Please design the seal between a servo motor's encoder housing and its metal lid. It must keep out hosed water (IP65) at a frame temperature of 100 °C.

From the motor's axis: the housing's rim is flat, 33.3 mm inside and 37.6 mm outside. Three bosses of 2.4 mm radius grow inward from it round M2 screws at radius 16.2 mm, at 0°, 135° and 225°. The lid has a recess 0.8 mm deep and 35.5 mm across. It is interrupted at each screw by a metal land of 1.5 mm radius, open outward, on which the lid seats. Water can come in along the screws, so they count as outside. A circuit board of 31.2 mm diameter lies below the rim and must stay free. 20,000 a year.

The screws stand on the line of the rim, so a plain ring would be cut by them. The gasket therefore runs as a bead on the rim and swings inside each screw over the boss.

It is pressed in NBR, 1 mm thick. In the 0.8 mm recess that gives 20% of squeeze, set by the lid's metal lands. The bead measures 35.3 mm outside and 32.8 mm inside, with corners rounded 0.4 mm, which leaves rubber room to spread.

At the screws it keeps 1.6 mm from their centres, 0.1 mm clear of the lands, and ends with the boss at 2.4 mm. That leaves a sealing band only 0.8 mm wide, the narrowest place and the one to watch in the water test.

CAD program (FreeCAD, mm):

```python
"""Cover gasket. A bead that passes inside each screw, on the housing's bosses."""

import FreeCAD as App
import Part
from FreeCAD import Vector

COVER_SCREW_R = 16.2
COVER_ANGLES = (0, 135, 225)
COVER_BOSS_R = 2.4
GASKET_T = 1
GASKET_OD = 35.3
GASKET_ID = 32.8
COVER_LAND_R = 1.5


def circle_of(shape, angles):
    return [shape.rotated(Vector(0, 0, 0), Vector(0, 0, 1), a) for a in angles]


def land(land_r):
    """A land on which a cover screw clamps metal to metal, open to the outside."""
    x0, x1 = COVER_SCREW_R, COVER_SCREW_R + 2 * land_r
    start, end = Vector(x0, land_r, 0), Vector(x0, -land_r, 0)
    arc = Part.Arc(start, Vector(x0 - land_r, 0, 0), end).toShape()
    sides = Part.makePolygon([end, Vector(x1, -land_r, 0), Vector(x1, land_r, 0), start])
    return Part.Face(Part.Wire([arc] + sides.Edges)).extrude(Vector(0, 0, GASKET_T))


outside, inside, r = GASKET_OD / 2, GASKET_ID / 2, 0.4 * GASKET_T

ring = Part.makeCylinder(outside, GASKET_T).cut(Part.makeCylinder(inside, GASKET_T))
ring = ring.makeFillet(r, [e for e in ring.Edges if isinstance(e.Curve, Part.Circle)])

boss = Part.makeCylinder(COVER_BOSS_R, GASKET_T, Vector(COVER_SCREW_R, 0, 0))
boss = boss.common(Part.makeCylinder(outside - r - 0.1, GASKET_T))

part = ring.multiFuse(circle_of(boss, COVER_ANGLES)).removeSplitter()
part = part.cut(circle_of(land(COVER_LAND_R + 0.1), COVER_ANGLES))

result = part.removeSplitter()
Part.show(result)
```
